Oil at 14 bar drives this ring-shaped piston forward to clamp a clutch with 8 kN. It slides in a steel cup of 94 mm bore and on a 39.95 mm shaft, both turning with it. From the cup's floor forward, the bore ends at 12.5 mm; oil enters through a 3 mm hole in the shaft centred at 1.5 mm; an O-ring sits in a shaft groove from 5.85 to 9.15 mm; a 50 mm spline starts at 14 mm; and the last friction lining, 61 to 90 mm across, waits at 14.1 mm. A drum with a 92 mm bore ends at 15 mm. The stroke is 2.4 mm when new and up to 4 mm when worn. Oil reaches 90 °C; 4,000 a year.

With 4 mm of travel, the front must enter the drum and pass over the spline. It is therefore 90 mm outside, with a 56 mm counterbore 4.1 mm deep. The rear rim is 93.75 mm, 0.25 under the cup. Aluminium 6061-T6 turns quickly from a slug, but grows about 0.08 mm more than the steel cup by 90 °C, and the play covers that.

The groove's floor lies 2.15 mm from the cup's bore and squeezes a 2.5 mm O-ring by 14%, enough to seal without much drag on the return.

In the rear face an 86 mm recess, 1.5 mm deep, uncovers half of the oil hole and spreads the pressure before the piston moves. The 40 mm bore is 8.5 mm long, so it still covers the shaft's O-ring at full travel. Rim, groove and bore are cut in one chucking, to keep the two sealing diameters concentric.

The model, in CadQuery:

```python
"""Piston. z runs along the shaft to the rear; the cup's floor is at z = 70.5, and distances forward from it count down from there."""

import cadquery as cq

GROOVE_DEPTH = 2
GROOVE_WIDTH = 3.3
SLIDING_DEPTH = 2.15
JOURNAL = 40
SPLINE_Z = (24.7, 56.5)
CIRCLIP_Z = (-24.8, 16.5, 78)
BACKING_Z = (CIRCLIP_Z[1], 24.5)
DISCS, CORE, FACING, SPACER, GAP = 7, 1.5, 0.5, 2, 0.2
DISC_D = 90
DISC_PITCH = CORE + 2 * FACING + SPACER + 2 * GAP
DISC_Z = [BACKING_Z[1] + k * DISC_PITCH for k in range(DISCS)]
PISTON_FACE = DISC_Z[-1] + CORE + 2 * FACING
PISTON_D = 94
PISTON_RIM = 62
PISTON_RING = 66
CUP_FLOOR = 70.5
PISTON_PLAY, PISTON_ROOM = 0.25, 4  # the aluminium gains 0.1 on its cup when hot; room for the stroke and the facings' wear
CROSS_Z = 69


def outline(points):
    """The (radius, z) corners of a turned outline, with its chamfers cut."""
    corners, out = [cq.Vector(p[0] / 2, p[1]) for p in points], []
    for k, (p, c) in enumerate(zip(points, corners)):
        beside = corners[k - 1], corners[(k + 1) % len(points)]
        out += [c + (b - c).normalized() * p[2] for b in beside] if len(p) > 2 else [c]
    return [(v.x, v.y) for v in out]


def seal_groove(d, z, inside=False, depth=GROOVE_DEPTH):
    return d, d + (2 if inside else -2) * depth, z, GROOVE_WIDTH


PISTON_OUTSIDE = [(DISC_D, PISTON_FACE, 0.5), (DISC_D, PISTON_RIM), (PISTON_D - PISTON_PLAY, PISTON_RIM, 0.5), (PISTON_D - PISTON_PLAY, CUP_FLOOR, 0.5)]
PISTON_INSIDE = [(56, PISTON_FACE, 0.5), (56, SPLINE_Z[1] + PISTON_ROOM), (JOURNAL, SPLINE_Z[1] + PISTON_ROOM, 0.8), (JOURNAL, CROSS_Z, 0.3), (86, CROSS_Z), (86, CUP_FLOOR)]
PISTON_GROOVE = seal_groove(PISTON_D, PISTON_RING, depth=SLIDING_DEPTH)
points = PISTON_OUTSIDE + PISTON_INSIDE[::-1]

body = cq.Workplane("XZ").polyline(outline(points)).close().revolve(360, (0, 0, 0), (0, 1, 0))

d, other, z, width = PISTON_GROOVE
groove = (
    cq.Workplane("XZ")
    .center((d + other) / 4, z)
    .rect(abs(d - other) / 2, width)
    .revolve(360, (-(d + other) / 4, 0, 0), (-(d + other) / 4, 1, 0))
)

result = body.cut(groove)
```
